- Two ball bearings side by side form one road wheel of a tracked robot. This piece holds them apart.
- Datum: the wheel's axis, and the inside face of the first bearing.
- The second bearing's face is 6 mm from the first. Both inner rings have an 8 mm bore and are 15.5 mm outside; the shields begin beyond that and must not be touched.
- An M8 screw runs through and clamps the stack at 10 N m, about 6,250 N.
- Guide horns on the track pass through the gap, with their tips 9 mm from the axis.
- It works in wet grass and grit, and 7,200 are needed a year.

This ring has to carry the full clamping force while staying clear of the shields and the passing horns. An outside diameter of 12 mm does both: it bears only on the inner rings, and leaves 3 mm between its surface and the horn tips.

The bore is 8.2 mm, which slides over the M8 screw. With 0.3 mm chamfers the end faces run from 8.8 to 11.4 mm in diameter, an area of 41 mm². The clamp presses them with 6,250 / 41 = about 150 MPa, which stainless 303 bar carries. It also needs no coating in wet grass, and paint would creep under that pressure.

It is turned from bar and both ends are faced, because the 6 mm length sets the horns' gap and the faces keep the two bearings square.

CAD program (CadQuery, mm):

```python
"""Wheel spacer."""

import cadquery as cq

EDGE = 0.3  # lead-in on turned pieces
WHEEL_BEARING = (8, 28, 9, 15.5, 24)  # 638-2Z
HORN_WAY = 6  # between the two bearings of a wheel or idler
WHEEL_SPACER_D = 12  # bears on the inner rings only
SPACER_PLAY = 0.2

result = (
    cq.Workplane("XY")
    .circle(WHEEL_SPACER_D / 2)
    .circle((WHEEL_BEARING[0] + SPACER_PLAY) / 2)
    .extrude(HORN_WAY)
    .faces("<Z or >Z")
    .edges()
    .chamfer(EDGE)
)
```
